- The tool of a slab-lifting arm hangs and turns on this part.
- Datum: the underside of the swivel housing; heights are upward.
- Two ball bearings, bore 40, lie at 6 to 24 and 134 to 152 mm. The part must slide in them, so that the weight rests on a friction washer.
- A thrust ring, bore 35 and 12 high, runs on that washer from 157 mm up and must turn with the part. Above it a 60 mm bore is free.
- A wave spring, 41 x 50 mm and 4 high when fitted, presses the tool down from the lower bearing's inner ring.
- Below: the tool's steel socket, 70 outside and 40 bore, from -3 to -125 mm. It may be cross-drilled.
- Loads: 0.9 kN hanging, 150 N m bending.
- 50 a year.

The weight must reach the friction washer and not the bearings, so both seats are ground to 39.98 and slide. At 157 mm the shaft steps down to 35, and a slotted nut on M35 x 1.5 clamps the thrust ring on that step. A slot 8 wide takes the tongue of the nut's tab washer, because a nut that worked loose would drop the tool.

Between the bearings the shank is 1 mm thinner, so that stretch needs no grinding. A 50 mm collar from -3 to 2 rests on the socket and carries the spring.

Two 10.2 mm cross holes, at -45 and -90, take M10 screws through the socket. The upper one is the weakest section: 150 N m on about 3.5 cm³ gives 42 MPa. C45 has plenty in hand and grinds well. The shaft is turned from bar and zinc plated, with the seats masked.

The part in CadQuery (millimetres):

```python
"""Swivel shaft."""

import cadquery as cq

EDGE = 0.5  # lead-in on turned edges
JOURNAL_PLAY = 0.02
RELIEF, RELIEF_RAMP = 0.5, 2  # a shank is turned down by so much a side between its two journals
KEY_W, KEY_DEPTH = 8, 2.5  # slot for the tongue of a DIN 5406 tab washer
SWIVEL_NUT = (35, 1.5, 52, 8)
SWIVEL_BEARING, SWIVEL_LOWER_Z, SWIVEL_UPPER_Z = (40, 80, 18), 6, 134
FRICTION = (81, 91.4, 3)
FRICTION_Z = 154
WAVE = (41, 50, 0.8)
WAVE_H = 4
SOCKET_TOP = -3
SOCKET_D = 70
SOCKET_BOLTS = (-45, -90)
SOCKET_CLEAR = 10.2
RING_Z = FRICTION_Z + FRICTION[2]
SHAFT_BOTTOM = -112
SHAFT_TOP = 182
SHAFT_RELIEF = (SWIVEL_LOWER_Z + SWIVEL_BEARING[2] + 4, SWIVEL_UPPER_Z - 4)
SWIVEL_SLOT = 19

# radii of the turned steps, from the bottom up
spigot = (SWIVEL_BEARING[0] - 0.05) / 2
collar = WAVE[1] / 2
collar_top = SWIVEL_LOWER_Z - WAVE_H
journal = (SWIVEL_BEARING[0] - JOURNAL_PLAY) / 2
thread = SWIVEL_NUT[0] / 2
relief_start, relief_end = SHAFT_RELIEF

shaft = (
    cq.Workplane("XZ")
    .polyline([
        (0, SHAFT_BOTTOM),
        (spigot - EDGE, SHAFT_BOTTOM),
        (spigot, SHAFT_BOTTOM + EDGE),
        (spigot, SOCKET_TOP),
        (collar - EDGE, SOCKET_TOP),
        (collar, SOCKET_TOP + EDGE),
        (collar, collar_top - EDGE),
        (collar - EDGE, collar_top),
        (journal, collar_top),
        (journal, relief_start),
        (journal - RELIEF, relief_start + RELIEF_RAMP),
        (journal - RELIEF, relief_end - RELIEF_RAMP),
        (journal, relief_end),
        (journal, RING_Z - EDGE),
        (journal - EDGE, RING_Z),
        (thread, RING_Z),
        (thread, SHAFT_TOP - EDGE),
        (thread - EDGE, SHAFT_TOP),
        (0, SHAFT_TOP),
    ])
    .close()
    .revolve(360, (0, 0, 0), (0, 1, 0))
)

# cross holes for the socket bolts
bolt_holes = (
    cq.Workplane("YZ")
    .pushPoints([(0, z) for z in SOCKET_BOLTS])
    .circle(SOCKET_CLEAR / 2)
    .extrude(SOCKET_D / 2, both=True)
)

# The slot for a tab washer's tongue, on +x, milled in from the threaded end.
tab_slot = (
    cq.Workplane("YZ", origin=(thread - KEY_DEPTH, 0, SHAFT_TOP))
    .slot2D(2 * SWIVEL_SLOT, KEY_W, 90)
    .extrude(KEY_DEPTH)
)

result = shaft.cut(bolt_holes).cut(tab_slot)
```
